Sliding jaw of a small gripper; 6,000 a year. Datum: gripper axis and jaw-side face, jaw closed, x outward, z inward.

- Hard-anodised aluminium T-guide: neck 11 mm, groove 18 mm wide from z 5.5 to 15, ending at x 32. Travel 3 mm.
- Driving hook, 26.57° to z, nearer the axis at low z. Square to the slant from (0, z 14.5): core to 4.3 mm, web 3.6 wide, hook 8 wide from 7.5 to 10.5. The head's top is at z 14.5; the hook's pulling flank begins 0.8 mm below it. It enters from z 0 and descends 6 mm; pull 1,011 N, push 1,102 N.
- A plate covers z 0 out to x 10.
- Fingers: M4 at x 14.5 and 27.5, 8 mm deep, 6 mm sleeves; 200 N.
- Switch target at the outer end: 60° dovetail, 13.5 mm over theoretical corners, z 10.4, 8 long; M2 adjuster at z 12 reaching 17.5 mm in; M2 side lock at x 30.2.
- Greased, some dust.

The guide and the hook both rub on this part, so it is 16MnCr5, milled from bar, case-hardened and blackened. The ribs are ground to 17.95 mm wide and 9.45 mm high, for 0.05 mm of play. Ramps 1.5 mm long at 10° at the inner end keep the edges off the anodising.

No wheel reaches into the hook's slot. It is milled soft, 3.08 mm for a 3 mm hook, so that it still fits after hardening. The lip beside it is about 3 mm thick. With about 5 mm of hook height engaged at full stroke it bears 1,011 / 20 = 51 MPa. The slot's mouth is cut back 2.3 mm, to z 2.5, so the jaw can slide in over the hook's tip.

The finger face lies at z 2. Further in, the nose drops to z 0.2 and closes the gap under the plate. Behind the dovetail, a pocket ends 12 mm in, in the wall that holds the adjuster's thread.

The part in CadQuery (millimetres):

```python
"""Base jaw."""

import cadquery as cq
from math import atan, cos, degrees, radians, sin, tan

TAP_DRILL = {2: 1.6, 2.5: 2.05, 3: 2.5, 4: 3.3, 5: 4.2}
SINK = 0.3  # chamfer at the mouth of a hole
LENGTH, WIDTH, HEIGHT = 64, 36, 38
RECESS_DEPTH = 5
SEAT_Z = HEIGHT - RECESS_DEPTH
NECK_WIDTH, GUIDE_WIDTH = 11, 18
LIP_Z, ROOF_Z = 5.5, 15
FLOOR_Z = 19
PISTON_THICK = 8
PISTON_Z = SEAT_Z - PISTON_THICK
PISTON_STROKE = PISTON_Z - FLOOR_Z
JAW_STROKE = 3
RATIO = JAW_STROKE / PISTON_STROKE
SLANT = degrees(atan(RATIO))
HEAD_Z = 14.5
HEAD_D = 23
HOOK_WIDTH, WEB_WIDTH, HOOK_ROOT = 8, 3.6, 0.5
CORE_FLANK, CLOSING_FLANK, OPENING_FLANK = 4.3, 7.5, 10.5
FLANK_PLAY, SIDE_PLAY = 0.04, 0.1  # no wheel reaches into the jaws' slots: they are milled to size soft, not wire-cut, and have play for the quench
NOSE_FLANK, WEB_SLOT = CORE_FLANK + 0.2, WEB_WIDTH + 2 * HOOK_ROOT
FINGER_Z, JAW_END = 2, LENGTH / 2
JAW_NOSE, NOSE_Z, NOSE_END = 0.5, 0.2, 10.5  # the nose closes the gap under the jaw plate
GUIDE_PLAY = 0.05  # in the coated guide
JAW_NECK, JAW_WIDTH = NECK_WIDTH - 2 * SIDE_PLAY, GUIDE_WIDTH - GUIDE_PLAY
RIB_Z, JAW_TOP = LIP_Z + GUIDE_PLAY / 2, ROOF_Z - GUIDE_PLAY / 2
RIB_ROOT, RIB_CHAMFER = 0.5, 0.6  # a T-slot cutter leaves the guide's corners square, so the ribs are chamfered
RAMP_LENGTH, RAMP_ANGLE = 1.5, 10  # ground at the nose, above and below, so that no edge scrapes the guide
RAMP_Y = (JAW_NECK + RIB_ROOT) / 2
MOUTH_X, MOUTH_D, MOUTH_Z = -0.5, 10, 2.5  # the slot's lips are cut back at its mouth, so that the jaw slides over the hook's tip and butts on it
FINGER_X, FINGER_PITCH = 14.5, 13  # M4 screws that go 8 deep at most, with seats for centring sleeves of 6
SLEEVE_D, SLEEVE_DEPTH, FINGER_THREAD, FINGER_DRILL = 6, 2, 9.9, 11
DOVETAIL_Z, DOVETAIL_WIDTH, DOVETAIL_ANGLE = 10.4, 13.6, 60
DOVETAIL_LENGTH, DOVETAIL_RADIUS = 7.8, 4
CAM_POCKET, CAM_POCKET_WIDTH, CAM_POCKET_RADIUS = 12, 9.6, 2
ADJUSTER_Z = 1.6
LOCK = 2
LOCK_X = 30.2
LOCK_Z = DOVETAIL_Z + 1.1
THROUGH = 50


def slant_plane(z):
    """Square to the hook at +x: its x runs across the flanks, its normal along them."""
    lean = radians(SLANT)
    return cq.Plane(origin=(0, 0, z), xDir=(cos(lean), 0, -sin(lean)), normal=(sin(lean), 0, cos(lean)))


def flank_x(flank, depth):
    """Where a flank lies, so far under the head's top."""
    return flank / cos(radians(SLANT)) - depth * RATIO


def ramp_start(z):
    """Where the ramp at the nose leaves the sliding face at that height."""
    return flank_x(NOSE_FLANK, HEAD_Z - z) + RAMP_LENGTH


def rounded_rectangle(length, width, radius):
    return cq.Sketch().rect(length, width).vertices().fillet(radius)


rib, neck = JAW_WIDTH / 2, JAW_NECK / 2
half = [
    (neck, NOSE_Z),
    (neck, RIB_Z),
    (rib - RIB_CHAMFER, RIB_Z),
    (rib, RIB_Z + RIB_CHAMFER),
    (rib, JAW_TOP - RIB_CHAMFER),
    (rib - RIB_CHAMFER, JAW_TOP),
]
jaw = (
    cq.Workplane("YZ", origin=(JAW_NOSE, 0, 0))
    .polyline(half + [(-y, z) for y, z in reversed(half)])
    .close()
    .extrude(JAW_END - JAW_NOSE)
    .edges("|X")
    .edges(cq.selectors.BoxSelector((0, -neck - 0.1, RIB_Z - 0.1), (JAW_END, neck + 0.1, RIB_Z + 0.1)))
    .fillet(RIB_ROOT)
)
jaw = jaw.cut(
    cq.Workplane("XY")
    .center((NOSE_END + JAW_END) / 2, 0)
    .rect(JAW_END - NOSE_END, JAW_WIDTH)
    .extrude(FINGER_Z)
)

# Slanted nose with a lead-in on each rib, and the T-slot for the hook
side = [
    (-HEAD_D, WIDTH / 2),
    (NOSE_FLANK + RIB_CHAMFER, WIDTH / 2),
    (NOSE_FLANK + RIB_CHAMFER, rib),
    (NOSE_FLANK, rib - RIB_CHAMFER),
    (NOSE_FLANK, WEB_SLOT / 2),
    (CLOSING_FLANK - FLANK_PLAY, WEB_SLOT / 2),
    (CLOSING_FLANK - FLANK_PLAY, HOOK_WIDTH / 2 + SIDE_PLAY),
    (OPENING_FLANK + FLANK_PLAY, HOOK_WIDTH / 2 + SIDE_PLAY),
]
jaw = jaw.cut(
    cq.Workplane(slant_plane(HEAD_Z))
    .polyline(side + [(x, -y) for x, y in reversed(side)])
    .close()
    .extrude(THROUGH, both=True)
)

# Flared mouth of that slot, and the ramps
jaw = jaw.cut(cq.Workplane("XY", origin=(MOUTH_X, 0, 0)).circle(MOUTH_D / 2).extrude(MOUTH_Z))
run = 2 * RAMP_LENGTH
for z, rise, edges in ((JAW_TOP, -1, [(-rib, rib)]), (RIB_Z, 1, [(RAMP_Y, rib), (-rib, -RAMP_Y)])):
    x, slope = ramp_start(z), rise * tan(radians(RAMP_ANGLE))
    for near, far in edges:
        jaw = jaw.cut(
            cq.Workplane("XZ", origin=(0, far, 0))
            .polyline([(x - run, z + run * slope), (x - run, z - run * slope), (x + run, z - run * slope)])
            .close()
            .extrude(far - near)
        )

# Dovetail for the cam, and the pocket in whose end the adjusting screw has its thread
depth = JAW_TOP - DOVETAIL_Z
pocket_floor = cq.Workplane("XY", origin=(JAW_END, 0, DOVETAIL_Z))
dovetail = pocket_floor.placeSketch(
    rounded_rectangle(2 * (DOVETAIL_LENGTH + DOVETAIL_RADIUS), DOVETAIL_WIDTH, DOVETAIL_RADIUS)
).extrude(depth, combine=False, taper=90 - DOVETAIL_ANGLE)
jaw = jaw.cut(dovetail)
cam_pocket = pocket_floor.placeSketch(
    rounded_rectangle(2 * CAM_POCKET, CAM_POCKET_WIDTH, CAM_POCKET_RADIUS)
).extrude(depth, combine=False)
jaw = jaw.cut(cam_pocket)
jaw = jaw.cut(
    cq.Workplane("YZ", origin=(FINGER_X, 0, DOVETAIL_Z + ADJUSTER_Z))
    .circle(2 / 2)
    .extrude(JAW_END - CAM_POCKET - FINGER_X)
)
jaw = (
    jaw.copyWorkplane(cq.Workplane("ZX", origin=(LOCK_X, rib, LOCK_Z)))
    .pushPoints([(0, 0)])
    .cskHole(LOCK, LOCK + 2 * SINK, 90, depth=rib)
)

# Finger fixing
fingers = [(FINGER_X + k * FINGER_PITCH, 0) for k in range(2)]
jaw = (
    jaw.copyWorkplane(cq.Workplane(cq.Plane(origin=(0, 0, FINGER_Z), xDir=(1, 0, 0), normal=(0, 0, -1))))
    .pushPoints(fingers)
    .cskHole(SLEEVE_D, SLEEVE_D + 2 * SINK, 90, depth=SLEEVE_DEPTH)
    .pushPoints(fingers)
    .hole(4, FINGER_THREAD)
    .pushPoints(fingers)
    .hole(TAP_DRILL[4], FINGER_DRILL)
)

result = jaw
```
